This piece anchors the rear end of a small linear actuator to the plate of a hand exoskeleton. Four go into each device, so 96 a year.

Measure from the tail pin's axis. The actuator's eye is 5 mm wide and turns on a shoulder screw, 3 mm in diameter and 9 mm long, with an M2.5 lock nut tightened on the shoulder. The actuator's body starts 4.5 mm ahead of the pin, with its underside 6 mm below the axis, and its nose dips between 1.6 and 7.2 degrees in use.

The plate offers a flat pad 10.9 mm below the axis. On it stands a key, 4 × 4 mm and 1.2 mm high, centred 6 mm ahead of the pin. An M3 screw comes up through the plate directly under the pin.

The actuator pushes and pulls along the hand with 40 N, 50 N at peak. Neighbouring actuators are close: keep within 10 mm of width.

At 50 N the pin tips the piece with 50 × 10.9 = 545 N mm, and one screw has to hold it. When the rod pushes, the foot bears 3.8 mm behind the screw, which then holds 143 N. When it pulls, a toe 9.5 mm ahead of the pin cuts this to 57 N. The toe is only 3.1 mm high, so the dipping actuator clears it by about half a millimetre. A pocket under the toe fits over the key and stops the fork from turning on its screw.

The fork is 8.8 mm wide, 0.2 mm less than the shoulder, so the lock nut never clamps plastic. Its 5.6 mm gap gives the eye 0.3 mm a side.

It is printed solid in PETG on its foot, which leaves gap and insert hole free of support. The cheeks then bend across their layers, but 50 N × 4 mm on two cheeks of 1.6 × 7.2 mm is only about 7 MPa, against 17. The pin holes are drilled in line to 3.05 mm. A heat-set insert in the foot takes the M3 screw.

The model, in OpenSCAD:

```openscad
// Tail fork. The tail pin's axis lies at x = 42.5, z = -12.5, along y; x runs to the rear, away from the actuator's nose, and z up from the plate.

$fn = 96;
eps = 0.01;

INSERT_D = 4;
INSERT_L = 4;
LEAD_IN = 0.3;
END_PLAY = 0.2;
PIN_L = 9;
PIN_HOLE = 3.05;
TAB_W = 5;
TAIL_PIN = [42.5, -12.5];
FLOOR_SEAT = -23.4;
TAIL_W = PIN_L - END_PLAY;
TAIL_R = 3.8;
TAIL_GAP = TAB_W + 0.6;
TAIL_TOE = [33, -20.3];
SLOT = [10, TAIL_GAP, 8];
KEY_X = 36.5;
KEY = [4, 4, 1.2];  // on the plate, under the tail fork's toe

tail_x = TAIL_PIN[0];
tail_z = TAIL_PIN[1];
toe_x = TAIL_TOE[0];
toe_z = TAIL_TOE[1];

// A hole from z = 0 down, with a lead-in.
module bore(d, depth, lead = LEAD_IN, above = 0.6) {
    rotate_extrude()
        polygon([[0, above], [0, -depth], [d / 2, -depth], [d / 2, -lead],
                 [d / 2 + lead, 0], [d / 2 + lead, above]]);
}

// Lead-ins on the inner edges of a fork's cheeks, round the ends and down to the slot's floor.
module ease_fork(gap, r, down) {
    for (side = [0, 1])
        mirror([0, side, 0])
            difference() {
                translate([-r - 1, gap / 2 - eps, -down])
                    cube([2 * r + 2, LEAD_IN + 2 * eps, down + r + 1]);
                hull()
                    for (z = [0, -down - 1])
                        translate([0, gap / 2 - 2 * eps, z])
                            rotate([-90, 0, 0])
                                cylinder(h = LEAD_IN + 4 * eps, r1 = r - LEAD_IN - 2 * eps, r2 = r + 2 * eps);
            }
}

module profile() {
    polygon([[toe_x, FLOOR_SEAT], [tail_x + TAIL_R, FLOOR_SEAT], [tail_x + TAIL_R, tail_z],
             [tail_x - TAIL_R, tail_z], [tail_x - TAIL_R, tail_z - 1],
             [tail_x - TAIL_R + 0.9, toe_z], TAIL_TOE]);  // eased for the actuator's swing
    translate(TAIL_PIN)
        circle(TAIL_R);
}

difference() {
    rotate([90, 0, 0])
        linear_extrude(TAIL_W, center = true)
            profile();

    // slot for the tab
    translate([tail_x, 0, tail_z]) {
        cube(SLOT, center = true);
        ease_fork(TAIL_GAP, TAIL_R, SLOT[2] / 2);
    }

    // tail pin
    translate([tail_x, TAIL_W / 2, tail_z])
        rotate([-90, 0, 0])
            bore(PIN_HOLE, TAIL_W + 1);

    // insert
    translate([tail_x, 0, FLOOR_SEAT])
        rotate([180, 0, 0])
            bore(INSERT_D, INSERT_L + 1.4);

    // key
    translate([KEY_X - (KEY[0] + 0.2) / 2, -(KEY[1] + 0.2) / 2, FLOOR_SEAT - eps])
        cube([KEY[0] + 0.2, KEY[1] + 0.2, KEY[2] + 0.3 + eps]);
}
```
